This is the far crossbar of a therapy table's lifting frame. Take the middle of its length and section as datum, x to the patient's left.

- Side beams: inner faces at x ±371, 60 high. The crossbar is flush with them above and below.
- Table top: lies on it, held by M5 screws at x ±125 and ±340 on the centreline.
- Lifting handle: on the outer face, three M5 screws at x 205, 270 and 335, 13 below the middle. They thread into a stainless bar, 160 × 30 × 5, welded inside the crossbar against the outer wall.
- Two cable clips: on the inner face at x −100 and −58, 16 below the middle, each with an M4 screw right through.
- Loads: a person leaning with 500 N at mid-span, and about 80 N at the handle.

It is wiped with wet cloths. The wooden top must come off for service many times. We build 20 a year.

Leaning gives 500 × 0.742 / 4 = 93 N m at mid-span. A 60 × 30 tube with a 1.5 mm wall, set on edge, has a section modulus of about 3,900 mm³ with its 3 mm corners, so it sees 24 MPa. 304 stainless needs no paint where it is wiped.

It is sawn to 742 mm for welding between the beams, then drilled. A 1.5 mm wall is too thin for a lasting M5 thread, so the four top holes are 7 mm with a countersink, for flush rivet nuts. The top then lies flat and can come off often.

The handle's holes are 5.5 mm, in the outer wall only; the screws pass through them into the tapped bar, which goes in before the beams close the ends. At each clip the inner wall is opened to 8.2 mm and the outer drilled 4.5, so a sleeve can stand on the outer wall and take the screw's clamping without crushing the tube. The outer face has no further hole. No screw, cable or tool needs one, and a 12 mm hole with a plug would only add a part to buy and an edge where dirt collects.

The model, in CadQuery:

```python
"""Front tube."""

import cadquery as cq

WIDE_TUBE = (60, 30)
TUBE_WALL = 1.5
TUBE_R = 3
CARRIAGE_SLEEVE = (8, 1.5, 22)  # diameter, wall, length; the clips' sleeves share the first two
TOP_Z = 720
BOARD_T = 15
FRAME_TOP = TOP_Z - BOARD_T
FRAME_Z = FRAME_TOP - WIDE_TUBE[0] / 2
BEAM_X = 386
CROSS_L = 2 * BEAM_X - WIDE_TUBE[1]
SLEEVE = (12, 1.5, WIDE_TUBE[1] - TUBE_WALL)  # only the length is used here: from the inner face to the outer wall
SLEEVE_PLAY = 0.2
RIVET_NUT = (7, 9, 12, 6.5)  # M5 with a countersunk head: hole, head, length, start of the thread
FRONT_SCREW_XS = (-340, -125, 125, 340)
CABLE_CLIP_XS = (-100, -58)  # their screws go through the front tube
CABLE_CLIP_Z = 659
CLIP_SLEEVE = (*CARRIAGE_SLEEVE[:2], SLEEVE[2])  # round each of these screws
HANDLE_X = 270
HANDLE_Z = 662
HANDLE_SCREW_PITCH = 65
CLEAR = {3: 3.4, 4: 4.5, 5: 5.5, 6: 6.6, 8: 9}

BOARD_NUTS = [(x, 0) for x in FRONT_SCREW_XS]

TOP = cq.Workplane("XY", origin=(0, 0, WIDE_TUBE[0] / 2))
FRONT = cq.Workplane("XZ", origin=(HANDLE_X, -WIDE_TUBE[1] / 2, HANDLE_Z - FRAME_Z))
REAR = cq.Workplane("ZX", origin=(0, WIDE_TUBE[1] / 2, CABLE_CLIP_Z - FRAME_Z))

tube = (
    cq.Workplane("XY")
    .box(CROSS_L, WIDE_TUBE[1], WIDE_TUBE[0])
    .edges("|X")
    .fillet(TUBE_R)
    .faces("|X")
    .shell(-TUBE_WALL)
)
tube = (
    tube.copyWorkplane(TOP)
    .pushPoints(BOARD_NUTS)
    .cskHole(RIVET_NUT[0], RIVET_NUT[1], 90, depth=2 * TUBE_WALL)
)
tube = (
    tube.copyWorkplane(FRONT)
    .rarray(HANDLE_SCREW_PITCH, 1, 3, 1)
    .hole(CLEAR[5], 2 * TUBE_WALL)
)
tube = (
    tube.copyWorkplane(REAR)
    .pushPoints([(0, x) for x in CABLE_CLIP_XS])
    .cboreHole(CLEAR[4], CLIP_SLEEVE[0] + SLEEVE_PLAY, 2 * TUBE_WALL)
)

result = tube
```
